Dirt leaves the machine on a short cross belt whose tail end is within reach from the ground. Guard it, so that hands stay out while people can see whether the belt runs. Spilled dirt must fall out below.

Datum: midway between the conveyor's two side plates, at their ends and level with their top edges. The plates are 12 thick, with their middles 306 to either side, and 270 high. Each has an M6 thread in its top edge, 37 in from the end. From 257 inward the top edge rises. The upper corners at the ends are rounded to 15. Above each bearing the slot through which the drum goes in, 66 wide, is open from 65 down up to the top edge. The plates stand on a rim of the frame, which reaches from 137 to 207 in.

The drum's axis lies 167 in and 130 down. The belt runs round it at a radius of 118, at 80 m/min, and tensioning moves the drum up to 25 outward. Shaft ends reach 367 from the middle.

It comes off with a tool for cleaning. Outdoors, wet and dusty; 40 a year.

One sheet of 3 mm S235 with six bends makes the whole guard: a front panel, two sides folded back 85, a floor, and a lid with a flap on either side. It is laser cut, openings included, and weighs about 12 kg.

The front is 810 wide, so it also stands before both bearings. The folded sides stiffen it. They stand 35 further out than the shaft ends, but stop 65 short of the shafts. The lid and the floor are 792 wide. They end where the bends of the sides begin, so the folds don't collide.

The lid lies on the plates' top edges, 12 above the belt, and two M6 screws hold it. It reaches 247 inward, 10 short of where the edges rise. An open bottom would let out all dirt, but also let in hands: the belt runs only 31 above the front's lower edge, and could draw a hand in under the drum. So the floor reaches 130 in, 7 short of the rim. It passes 6 under the plates, so that its bend clears their square lower corners. Its 29 slots are 8 wide. It lies 28 under the belt, where ISO 13857 asks for 20. Lumps that don't fall through wait for cleaning, so the need that dirt falls out below is only partly met.

A hand could also get in from the side, through the drum slots above the bearings: the guard's sides end 52 short of them. So the lid's edges are folded down there as flaps, from 122 to 247 in. They hang 62 down, which leaves 3 above the bearings, and stand 6 outside the plates, so that their bends clear the top edges. Behind a gap of 6 ISO 13857 asks for 10, and the flaps overlap the slots by 12. They come off with the guard, and then the drum can be lifted out.

The front has 128 diamond openings, 56 long and 8 high. They show the belt and stop a hand. The belt runs 49 behind the panel, and only 24 once fully tensioned. ISO 13857 asks for 20 behind slots of this height. Behind openings 12 high it asks for 100, and a finger could reach the belt.

CAD program (build123d, mm):

```python
"""Mesh guard. The origin is on the front's outer face, 3 outside the brief's datum and 138 below it; y points inward, z up."""

import math
from build123d import *

UP = (0, 0, 1)


def facing(point, way):
    """A place whose z axis points the given way."""
    return Location(Plane(point, x_dir=(0, 1, 0) if abs(way[0]) > 1e-9 else (1, 0, 0), z_dir=way))


def on_top(spots, z, way=UP):
    """Places at (x, y) spots on the plane z."""
    return [facing((x, y, z), way) for x, y in spots]


def grid(us, vs):
    return [(u, v) for u in us for v in vs]


def row(first, step, count):
    return [first + step * k for k in range(count)]


def about(half, middle=0):
    return (middle - half, middle + half)


BEND_RADIUS = 2  # inside, in thicknesses
FREE_M6 = 7
SIDE_HALF = 300
SIDE_T = 12
MESH_GUARD_SECTION = [(-405, 85), (-405, 0), (405, 0), (405, 85)]
MESH_GUARD_T, MESH_GUARD_LENGTH = 3, 276
MESH_BOLTS = grid(about(SIDE_HALF + SIDE_T / 2), [40])
MESH_LID_HALF, MESH_LID_DEPTH, MESH_RELIEF = 396, 250, 9
MESH_FLOOR_DEPTH, MESH_DRAIN, MESH_DRAINS = 133, (104, 8), grid(row(-280, 20, 29), [70])  # dirt falls through
MESH_FLAP_SECTION, MESH_FLAP_START = [(-321, 76), (-321, 141), (321, 141), (321, 76)], 125  # the lid's edges, folded down over the drum slots
MESH_FLAP_ROOM, MESH_FLAP_ROOMS = (90, 140), grid(about(355), [190])
MESH, MESH_SPOTS = [(-28, 0), (0, -4), (28, 0), (0, 4)], grid(row(-240, 70, 9), row(-80, 20, 8)) + grid(row(-205, 70, 8), row(-70, 20, 7))


def outline(corners, mode=Mode.ADD):
    """A polygon; a corner (u, v, radius) is rounded."""
    edges, stops = [], []
    for before, corner, after in zip(corners[-1:] + corners[:-1], corners, corners[1:] + corners[:1]):
        here = Vector(*corner[:2])
        if len(corner) > 2 and corner[2]:
            back, on = (Vector(*before[:2]) - here).normalized(), (Vector(*after[:2]) - here).normalized()
            half = math.acos(back.dot(on)) / 2
            reach = corner[2] / math.tan(half)
            stops.append((here + back * reach, here + (back + on).normalized() * corner[2] * (1 / math.sin(half) - 1), here + on * reach))
        else:
            stops.append((here,))
    for stop, following in zip(stops, stops[1:] + stops[:1]):
        if len(stop) == 3:
            edges.append(Edge.make_three_point_arc(*stop))
        if (following[0] - stop[-1]).length > 1e-6:
            edges.append(Edge.make_line(stop[-1], following[0]))
    face = Face(Wire(edges))
    add(face if face.normal_at().Z > 0 else -face, mode=mode)


def strip(line, thickness):
    """The section of a bent sheet. One face follows the line, the metal lies to its left (right, if negative); a corner's third number is that face's radius."""
    points = [Vector(*p[:2]) for p in line]
    ways = [(b - a).normalized() for a, b in zip(points, points[1:])]
    face, back, t = [], [], abs(thickness)
    for corner, point, come, go in zip(line, points, ways[:1] + ways, ways + ways[-1:]):
        across = point + Vector(-come.Y - go.Y, come.X + go.X) * (thickness / (1 + come.dot(go)))
        turn = come.cross(go).Z * thickness
        radius = 0 if abs(turn) < 1e-9 else corner[2] if len(corner) > 2 else t * (BEND_RADIUS + (turn > 0))
        face.append((point.X, point.Y, radius))
        back.append((across.X, across.Y, radius and radius + (-t if turn > 0 else t)))
    outline(face + back[::-1])


def drill(places, diameter, depth):
    """Holes that go down the z axis of each place."""
    with Locations(*places):
        Cylinder(diameter / 2, depth, align=(Align.CENTER, Align.CENTER, Align.MAX), mode=Mode.SUBTRACT)


top = MESH_GUARD_LENGTH / 2 + MESH_GUARD_T
with BuildPart() as part:
    with BuildSketch():
        strip(MESH_GUARD_SECTION, MESH_GUARD_T)
    extrude(amount=MESH_GUARD_LENGTH / 2 - MESH_RELIEF, both=True)
    with BuildSketch(Plane.YZ):  # floor and lid
        strip([(MESH_FLOOR_DEPTH, -top), (0, -top), (0, top), (MESH_LID_DEPTH, top)], -MESH_GUARD_T)
    extrude(amount=MESH_LID_HALF, both=True)
    with BuildSketch(Plane.XY.offset(-top)):
        with Locations(*MESH_DRAINS):
            SlotOverall(*MESH_DRAIN, rotation=90)
    extrude(amount=MESH_GUARD_T, mode=Mode.SUBTRACT)
    with BuildSketch(Plane.XY.offset(top)):  # the lid is cut free where its flaps begin
        with Locations(*MESH_FLAP_ROOMS):
            Rectangle(*MESH_FLAP_ROOM)
    extrude(amount=-MESH_GUARD_T, mode=Mode.SUBTRACT)
    with BuildSketch(Plane.XZ.offset(-MESH_FLAP_START)):  # flaps
        strip(MESH_FLAP_SECTION, -MESH_GUARD_T)
    extrude(amount=MESH_FLAP_START - MESH_LID_DEPTH)
    drill(on_top(MESH_BOLTS, top), FREE_M6, MESH_GUARD_T)
    with BuildSketch(Plane.XZ):
        with Locations(*MESH_SPOTS):
            outline(MESH)
    extrude(amount=-MESH_GUARD_T, mode=Mode.SUBTRACT)

result = part.part
```
